Three ropes hold up this part, and a handle with hook and load hangs from its middle. Take the handle's axis as datum, x forward.

The ropes end in M8 eye bolts with a nut above and below, at (108, 0), (−108, 34) and (−108, −34) mm. The nuts level the part. A swivel housing stands on top, 112 mm across, held by four M8 screws on a 45 mm radius, which reach 10 mm into this part; its 31 mm shaft passes down through the middle. Two hose elbows, 24 mm across with M12 studs 10 mm long, screw in from above at (78, −44) and (−78, −44).

The lift can pull with 1,090 N at most, half of it in the front rope. People work beside it, so no sharp corners. Build rate: 60 a year.

Everything mounts on one plane, so a flat plate does the job: S355, 12 mm thick, laser-cut, then chamfered and tapped.

The threads ask for the thickness. It gives the M8 screws 1.25 diameters of thread and takes the hose elbows' 10 mm studs in full. Strength would allow less: the front rope's 545 N at 108 mm makes 59 N m across the middle, where 95 mm of width is left beside the hole, or about 26 MPa.

The outline follows the ropes: narrow at the single front one, wide at the rear pair, with at least 20 mm of plate beyond each bolt's centre in length and width. It bulges at the middle to carry the swivel housing all round, and has one more corner, near (90, −60), to carry the front hose elbow. Every corner has a radius of 20 mm or more. That rounds the outline only: the edges round both faces would stay square, and laser-cut plate is sharp there. So they have a 1 mm chamfer all round the outline, top and bottom. Every seat stays whole: the nearest, the rear hose elbow's, ends 1.6 mm inside the chamfer.

The middle hole is 34 mm, 1.5 mm clear of the shaft all round. The eye bolts pass through plain 8.2 mm holes, so their nuts can set the level.

CAD program (CadQuery, mm):

```python
"""Yoke."""

import cadquery as cq

ROPE_X = (1773, 1557)
ROPE_Y = 34
ROPES = [(ROPE_X[0], 0), (ROPE_X[1], -ROPE_Y), (ROPE_X[1], ROPE_Y)]
STEM_X = sum(ROPE_X) / 2
YOKE_T = 12
YOKE_ROPES = [(x - STEM_X, y) for x, y in ROPES]
COIL_FEET = [(s * 78, -44) for s in (1, -1)]
YOKE_RIM, YOKE_EAR, YOKE_HOLE, YOKE_CHAMFER = 60, 20, 34, 1


def yoke_blank():
    corners = [(YOKE_ROPES[0][0] + YOKE_EAR, -YOKE_EAR), (YOKE_ROPES[0][0] + YOKE_EAR, YOKE_EAR), (0, YOKE_RIM + 6), (YOKE_ROPES[2][0] - YOKE_EAR, ROPE_Y + YOKE_EAR),
               (YOKE_ROPES[1][0] - YOKE_EAR, -ROPE_Y - YOKE_EAR), (0, -YOKE_RIM - 6), (COIL_FEET[0][0] + 12, -YOKE_RIM)]
    return (
        cq.Workplane("XY")
        .polyline(corners).close()
        .extrude(-YOKE_T)
        .edges("|Z").filter(lambda e: abs(e.Center().x) > 1).fillet(YOKE_EAR)
        .edges("|Z").filter(lambda e: abs(e.Center().x) < 1).fillet(2 * YOKE_RIM)
    )


yoke = yoke_blank().faces("|Z").edges().chamfer(YOKE_CHAMFER)  # laser-cut edges are sharp

# threads at their major diameter
result = (
    yoke
    .pushPoints([(0, 0)]).hole(YOKE_HOLE)
    .polarArray(45, 45, 360, 4).hole(8)
    .pushPoints(COIL_FEET).hole(12)
    .pushPoints(YOKE_ROPES).hole(8.2)
)
```
